We need the large gear of a gearbox's first stage, 400 a year. It is pressed on a shaft of 16.02 mm with a 5 × 5 × 14 key that stands 2 mm out, up to a shoulder. That shoulder is the datum.

It meshes with a motor pinion of 28 teeth, module 1.25, 20°, no profile shift, at a centre distance of 78.75. The pinion's teeth run from 17 mm before the shoulder to 1.5 mm past it.

Around it: the case leaves a radius of 64 mm, and its wall stands 18 mm before the shoulder. The end of the wheel's shaft, 20 mm across, lies level with the shoulder and 53.25 mm off the axis.

Peak torque is 24 N m, reversing, at up to 857 rpm, in grease.

Centre distance and pinion give 2 × 78.75 / 1.25 − 28 = 98 teeth and a tip diameter of 125, which clears the case by 1.5 mm all round.

The gear is wider in radius than the distance to the wheel's shaft, so its flank would rub on that shaft's end if it sat flat on the shoulder. A hub of 26 diameter and 2 mm length holds it off. The teeth are 14 wide, which leaves 2 mm to the case wall too.

At peak they carry 24 / 0.061 = 390 N, about 56 MPa with a form factor of 2.5, so width is no problem. I use 16MnCr5, hobbed and case-hardened for wear, with a ground bore and a broached keyway 2.3 deep.

Six holes of 25 on a 76 circle take out about 0.3 kg, a quarter of the disc. They leave 13 mm between them and a 9 mm rim under the teeth.

The model, in build123d:

```python
"""Fast gear; z = 0 is the toothed face next to the case wall, and the hub's end, at z = 16, sits on the shaft's shoulder."""

import math
from build123d import *

FAST_MODULE, FAST_TEETH = 1.25, (28, 98)
PRESSURE_ANGLE, BACKLASH = 20, 0.06
SLIP = 0.04
CHAMFER = 0.5
FAST_GEAR_BORE = 16
FAST_GEAR_HOLES = (6, 25, 76)
FAST_GEAR_STEPS = [(FAST_MODULE * (FAST_TEETH[1] + 2), 14), (26, 2)]
LAY_KEY = (5, 14, 3, 2.3, 237)
SIDES = (-1, 1)
UP = (Align.CENTER, Align.CENTER, Align.MIN)


def sin(angle):
    return math.sin(math.radians(angle))


def cos(angle):
    return math.cos(math.radians(angle))


def turned_by(x, y, angle):
    return x * cos(angle) - y * sin(angle), x * sin(angle) + y * cos(angle)


def circle_of(count, pcd, start=0, centre=(0, 0)):
    return [(centre[0] + pcd / 2 * cos(start + 360 * k / count), centre[1] + pcd / 2 * sin(start + 360 * k / count)) for k in range(count)]


def long(steps):
    return sum(length for _, length in steps)


def contour(steps, bore=False):
    """Points (radius, z) along stepped diameters, with a chamfer on each corner that stands out."""
    way, z, points = (1 if bore else -1), 0, []
    for k, (d, length) in enumerate(steps):
        r = d / 2
        cut = [min(CHAMFER, length / 4) if not 0 <= j < len(steps) or way * (steps[j][0] - d) > 2 * CHAMFER + SLIP else 0 for j in (k - 1, k + 1)]
        points += [(r + way * cut[0], z), (r, z + cut[0])] if cut[0] else [(r, z)]
        z += length
        points += [(r, z - cut[1]), (r + way * cut[1], z)] if cut[1] else [(r, z)]
    return points


def half_section(outside, inside=None):
    """The sketch that a turned piece is revolved from."""
    core = contour(inside, bore=True) if inside else [(0, 0), (0, long(outside))]
    with BuildSketch(Plane.XZ) as section:
        Polygon(*contour(outside), *reversed(core), align=None)
    return section.sketch


def tooth_outline(module, teeth, shift=0.0):
    """Involute spur teeth, one of them centred on +x, with tips that reach past the blank."""
    pitch_r = module * teeth / 2
    base_r, root_r, tip_r = pitch_r * cos(PRESSURE_ANGLE), pitch_r - module * (1.25 - shift), pitch_r + module * (1.05 + shift)
    involute = lambda r: math.tan(math.acos(min(base_r / r, 1))) - math.acos(min(base_r / r, 1))
    thick = module * (math.pi / 2 + 2 * shift * math.tan(math.radians(PRESSURE_ANGLE))) - BACKLASH
    half = lambda r: math.degrees(thick / (2 * pitch_r) + involute(pitch_r) - involute(r))
    radii = (max(base_r, root_r), (max(base_r, root_r) * 3 + tip_r * 2) / 5, tip_r)
    edges = []
    for k in range(teeth):
        middle, step = 360 * k / teeth, 360 / teeth
        rise, fall = ([turned_by(r, 0, middle + way * half(r)) for r in radii] for way in SIDES)
        feet = [turned_by(root_r, 0, middle + angle) for angle in (-half(root_r), half(root_r), step - half(root_r))]
        edges += [Edge.make_three_point_arc(*rise), Edge.make_line(rise[2], fall[2]), Edge.make_three_point_arc(*fall), Edge.make_line(feet[1], feet[2])]
        if base_r > root_r:
            edges += [Edge.make_line(feet[0], rise[0]), Edge.make_line(fall[0], feet[1])]
    return Face(Wire(edges))


def tooth_gaps(module, teeth, shift=0.0):
    """What the hob takes out of a blank."""
    with BuildSketch() as gaps:
        Circle(module * (teeth / 2 + 2))
        add(tooth_outline(module, teeth, shift), mode=Mode.SUBTRACT)
    return gaps.sketch


def drill(points, d, z0, z1):
    """Cuts holes along z out of the part that is being built."""
    with Locations(*[(x, y, z0) for x, y in points]):
        Cylinder(d / 2, z1 - z0, align=UP, mode=Mode.SUBTRACT)


steps = FAST_GEAR_STEPS
d = FAST_GEAR_BORE
key = LAY_KEY
gaps = tooth_gaps(FAST_MODULE, FAST_TEETH[1])
holes = FAST_GEAR_HOLES

with BuildPart() as wheel:
    revolve(half_section(steps, [(d, long(steps))]), Axis.Z)
    extrude(gaps, long(steps), mode=Mode.SUBTRACT)
    Box(d / 2 + key[3], key[0], long(steps), align=(Align.MIN, Align.CENTER, Align.MIN), mode=Mode.SUBTRACT)
    if holes:
        drill(circle_of(holes[0], holes[2], 30), holes[1], 0, long(steps))

result = wheel.part
```
